Each end of a lift cylinder turns on a pin. There are four in a vehicle, 200 a year, and they must come out again in service, from one side only.

Take the outer face of the first cheek as zero. Two 12 mm steel cheeks with 30.25 mm bores hold a 40 mm wide eye between them, with 0.5 mm of play either side, so the far face is at 65. The eye has a 30 mm bush. A 5 mm locking plate lies on the zero face, its straight edge 10.2 mm from the pin's axis; it must keep the pin from sliding and from turning. The cylinder pushes with up to 53 kN and swings slowly at each lift. A fitter can reach only the zero side.

At 53 kN each of the two shear planes sees 38 MPa, so bending governs. Between the middles of the cheeks and an evenly loaded eye it comes to 26.5 kN x 16.5 mm = 437 N m, or 165 MPa at 30 mm. That is easy for quenched and tempered 42CrMo4, which is also hard enough to run in the bush.

The pin is faced from such bar and ground to 29.95 mm. It is 77 long: 65 through the joint and 12 standing out on the fitter's side.

The locking plate enters a slot there, 5.6 wide, whose flat floor is 10 mm from the axis. The slot's sides stop the pin sliding and its flat floor stops it turning, so one plate does both. Some 6.7 mm of pin remains outside the slot.

An M8 thread, 16 deep, in the same end takes a puller, since nobody can drive the pin out from behind. Both ends have 1 mm chamfers.

The part in CadQuery (millimetres):

```python
"""Cylinder pin. Its axis is Z and the zero face lies on z = 0; the fitter's end is up, at z = 12, and the far face down, at z = -65."""

import cadquery as cq

PIN_D, PIN_FIT, PIN_NOSE, PULLER_THREAD = 30, 0.05, 12, 16
END_PLAY = 0.5
KEEPER_T = 5
KEEPER_EDGE = 10
KEEPER_SLOT, KEEPER_ROOT = KEEPER_T + 0.6, 0.5
EYE_W = 40
CYLINDER_LUG_T = 12
CYLINDER_GRIP = 2 * CYLINDER_LUG_T + EYE_W + 2 * END_PLAY
PITCH = {3: 0.5, 4: 0.7, 5: 0.8, 6: 1, 8: 1.25, 10: 1.5, 12: 1.75, 16: 2}


def tapped_hole(size, depth):
    """The room of a blind tapped hole, down from z = 0, with its deeper core hole."""
    core, drilled = (size - PITCH[size]) / 2, depth + 3 * PITCH[size]
    return (
        cq.Workplane("XZ")
        .polyline([(0, 0), (size / 2, 0), (size / 2, -depth), (core, -depth), (core, -drilled), (0, -drilled - 0.6 * core)])
        .close()
        .revolve(360, (0, 0, 0), (0, 1, 0))
    )


d = PIN_D
grip = CYLINDER_GRIP

keeper_slot = (
    cq.Workplane("XY")
    .box(d, 2 * d, KEEPER_SLOT, centered=(False, True, True))
    .edges("|Y and <X")
    .fillet(KEEPER_ROOT)
    .translate((KEEPER_EDGE, 0, KEEPER_T / 2))
)

pin = (
    cq.Workplane("XY")
    .workplane(offset=-grip)
    .circle((d - PIN_FIT) / 2)
    .extrude(grip + PIN_NOSE)
    .edges("%CIRCLE")
    .chamfer(1)
    .cut(keeper_slot)
    .cut(tapped_hole(8, PULLER_THREAD).translate((0, 0, PIN_NOSE)))
)

result = pin
```
